Five laser range sensors look out through a long slot in the front of a delivery robot. Your part closes the slot from behind and carries their circuit board and their small windows.

All from the slot's middle, on the outside of the 2 mm sheet, in mm:
- Slot: 322 x 12. Eight M4 screws, 8 long, come through the sheet at x ±53.5 and ±160.5, y ±16.
- Board: 310 x 19 x 1.6, with 2.2 mm tapping screws, 6.5 long, at x ±35 and ±105, y 0.
- Sensors at x 0, ±70 and ±140, each 1.56 high. With the small parts beside it, each fills 17 x 4.
- Ten clear panes, 10 x 8 x 1: one for each laser and one for each receiver, side by side.

Light must not pass from a laser's pane into its receiver's, and the air gap over a sensor must stay under 0.5. Spray and grit. 40 a year.

Ten small seats with thin walls between them call for printing. PA12 that is black with carbon also swallows stray light; white PA12 dyed black can let the sensors' infrared through, and won't do.

The piece is a plate of 332 x 43 mm, 8 mm thick, large enough to take the eight screws in M4 inserts. The board lies in a pocket in its back, with its face 7 mm behind the sheet's outside. The panes' inner faces lie 5.15 mm behind it. That leaves 1.85 mm for a sensor of 1.56 mm, so 0.29 mm of air. Printing holds those 1.85 mm only to about 0.2, so the air can come out anywhere from 0.09 to 0.49 mm, which stays under the limit of 0.5. Panes at a round 5 mm would have 0.44 mm of air, which could reach 0.64 and miss it.

Each pane has a seat of 10.5 x 8.5 mm, and a 1 mm wall between the two seats of a pair stops light from crossing inside the panes. Under the panes an 18 x 4.6 mm opening makes room for the sensor and its parts, and leaves each pane a ledge on three sides to rest on. In front, a 24 x 10 mm recess keeps the view open. Four 1.7 mm pilot holes take the board's screws. They run right through the 5 mm of plate in front of the board, as the screws reach 4.9 mm into it, and open into the slot. Spray would creep in along the screws, past the panes, which have 0.25 mm of play all round, and between plate and sheet. So black neutral silicone goes round each pane's edge, over the front end of each pilot hole, and between plate and sheet all round the slot. Each pane is pressed down bare on its ledge, since silicone under it would add to the air.

CAD program (CadQuery, mm):

```python
"""Slot insert. Carries the range board, and a pane each for every laser and receiver; z = 0 is the outside of the sheet, in the slot's middle."""

import cadquery as cq

SIDES = (1, -1)  # left, right
SKIN = 2  # thickness of the sheet in front
INSERT = {3: (4, 5), 4: (5, 6)}  # hole, length
PILOT = 1.7  # for 2.2 tapping screws
SLOT_SCREW_PITCH, SLOT_SCREW_V = 107, 16
SLOT_INSERT_T = 8
SLOT_PANE, SLOT_PANE_SIZE, SLOT_PANE_DEEP, LIGHT_WALL = 1, (10, 8), 5.15, 1  # 0.29 of air over a VL53L1X, and a wall between its laser and its receiver
RANGER_X = (-140, -70, 0, 70, 140)
RANGE_BOARD = (310, 19)
RANGE_SCREW_X = (-105, -35, 35, 105)
RANGE_BOARD_DEEP = 7  # behind the sheet's outside
SLOT_PANES = [(x + s * (LIGHT_WALL + SLOT_PANE_SIZE[0] + 0.5) / 2, 0) for x in RANGER_X for s in SIDES]
SLOT_HOLES = [(k * SLOT_SCREW_PITCH, s * SLOT_SCREW_V) for k in (-1.5, -0.5, 0.5, 1.5) for s in SIDES]


def rounded(points, width, height, radius, z, depth):
    """Blocks with rounded corners, from z down."""
    return (
        cq.Workplane("XY", origin=(0, 0, z))
        .pushPoints(points)
        .rect(width, height)
        .extrude(-depth)
        .edges("|Z")
        .fillet(radius)
    )


rangers = [(x, 0) for x in RANGER_X]

plate = rounded([(0, 0)], 3 * SLOT_SCREW_PITCH + 11, 2 * SLOT_SCREW_V + 11, 4, -SKIN, SLOT_INSERT_T)
board = (
    cq.Workplane("XY", origin=(0, 0, -RANGE_BOARD_DEEP))
    .rect(RANGE_BOARD[0] + 0.8, RANGE_BOARD[1] + 0.8)
    .extrude(-SLOT_INSERT_T)
)
panes = rounded(rangers, 2 * SLOT_PANE_SIZE[0] + 4, SLOT_PANE_SIZE[1] + 2, 2, 0, SLOT_PANE_DEEP - SLOT_PANE)
windows = rounded(SLOT_PANES, SLOT_PANE_SIZE[0] + 0.5, SLOT_PANE_SIZE[1] + 0.5, 0.5, 0, SLOT_PANE_DEEP)
sensors = (
    cq.Workplane("XY", origin=(0, 0, -SLOT_PANE_DEEP))
    .pushPoints(rangers)
    .rect(18, 4.6)  # room for the sensor and the parts beside it
    .extrude(SLOT_PANE_DEEP - RANGE_BOARD_DEEP)
)
plate = plate.cut(board).cut(panes).cut(windows).cut(sensors)

plate = (
    plate.copyWorkplane(cq.Workplane("XY"))
    .pushPoints(SLOT_HOLES)
    .circle(INSERT[4][0] / 2)
    .cutThruAll()
)
plate = (
    plate.copyWorkplane(cq.Workplane("XY"))
    .pushPoints([(x, 0) for x in RANGE_SCREW_X])
    .circle(PILOT / 2)
    .cutThruAll()  # right through, and closed in front with silicone
)

result = plate
```
